Ten brackets a year are needed to hold an ROV's drive thrusters out from its side rails. The rail is 30 high, with an 8 mm slot along the middle of its outer face for M6 nuts. Take that face and the slot's centre line as datum.

The thruster's axis runs parallel to the rail, 120 out and 85 up. It is held by a sheet clamp with a radius of 36.5, whose ears are 40 wide and lie level with the axis. The ears take M6 screws at 55 and 86 inboard of the axis, and can be made to suit your thickness.

Thrust is 27 N along the axis, forwards or backwards. In air the thruster weighs 2.3 kg. Crews should be able to slide the bracket along the rail. It works in sea water.

An angle does it: one leg flat on the rail, the other level with the thruster's axis for the clamp. It is cut from 6 mm 5052-H32 plate, which resists sea water and bends cold at an inner radius of 9; 6061-T6 would want a wider bend.

The thruster's weight bends the leg most: 23 N × 117 mm = 2.7 N m. Across the two screw holes 26.8 mm of width remain, with a modulus of 26.8 × 6² / 6 = 161 mm³, so the stress is 17 MPa. The thickness is there for stiffness and knocks.

Thrust tries to swing the arm: 27 × 120 = 3.2 N m. Two M6 screws 20 apart in the slot hold that with about 160 N each, and slackened they let the arm slide. The arm is 40 wide like the ears and ends 80 out, 3.5 short of the clamp's collar.

The part in build123d (millimetres):

```python
"""Surge arm. An angle whose leg is bolted to the outside of the side rail.
x points out from the rail's outer face, y up from the rail's underside, 15 below the slot's centre line, and z along the rail."""

from build123d import *

X = Vector(1, 0, 0)
Y = Vector(0, 1, 0)
SIDES = (1, -1)  # either way along the rail from the arm's middle
CLEAR = {3: 3.4, 4: 4.5, 5: 5.5, 6: 6.6, 8: 9}  # clearance holes, ISO 273
PROFILE = 30
FRAME_W = 340
RAIL_TOP = 130
CAN_D = 70
ARM_T = 6
ARM_BEND = 9
ARM_GAP = 5
SURGE_BOLT_Y = 10
SURGE_X = 290
SURGE_Z = 200
BAND_W = 40
BAND_HOLES = (-86, -55)
SURGE_ARM_L, SURGE_ARM_H = SURGE_X - CAN_D / 2 - ARM_GAP - FRAME_W / 2, SURGE_Z - RAIL_TOP + PROFILE
SURGE_ARM_RUN = [SURGE_ARM_H - ARM_T / 2 - ARM_BEND, (-90, ARM_BEND), SURGE_ARM_L - ARM_T - ARM_BEND]
SURGE_ARM_XS = [SURGE_X + x - FRAME_W / 2 for x in BAND_HOLES]


def at(point, z_dir, x_dir=None):
    return Location(Plane(Vector(point), x_dir=x_dir, z_dir=z_dir))


def strip_section(start, heading, run, thickness):
    """The edge of a bent strip. run: lengths of flats, and (angle to the left, inner radius); the metal lies left of start."""
    here, way, steps = Vector(start), Vector(1, 0).rotate(Axis.Z, heading), []
    for item in run:
        left = way.rotate(Axis.Z, 90)
        if isinstance(item, tuple):
            angle, radius = item
            centre = here + left * (radius + thickness if angle > 0 else -radius)
            marks = [(centre + (here - centre).rotate(Axis.Z, a), left.rotate(Axis.Z, a)) for a in (0, angle / 2, angle)]
            way = way.rotate(Axis.Z, angle)
        else:
            marks = [(here, left), (here + way * item, left)]
        steps.append(marks)
        here = marks[-1][0]
    with BuildSketch() as section:
        with BuildLine():
            for marks in steps:
                for side in (0, thickness):
                    (ThreePointArc if len(marks) == 3 else Line)(*[p + n * side for p, n in marks])
            for p, n in (steps[0][0], steps[-1][-1]):
                Line(p, p + n * thickness)
        make_face()
    return section.sketch


section = strip_section((ARM_T, 0), 90, SURGE_ARM_RUN, ARM_T)
with BuildPart() as arm:
    extrude(section, amount=BAND_W / 2, both=True)
    with Locations(*[at((0, PROFILE / 2, s * SURGE_BOLT_Y), X) for s in SIDES], *[at((x, SURGE_ARM_H, 0), Y) for x in SURGE_ARM_XS]):
        Cylinder(CLEAR[6] / 2, 2 * ARM_T, mode=Mode.SUBTRACT)

result = arm.part
```
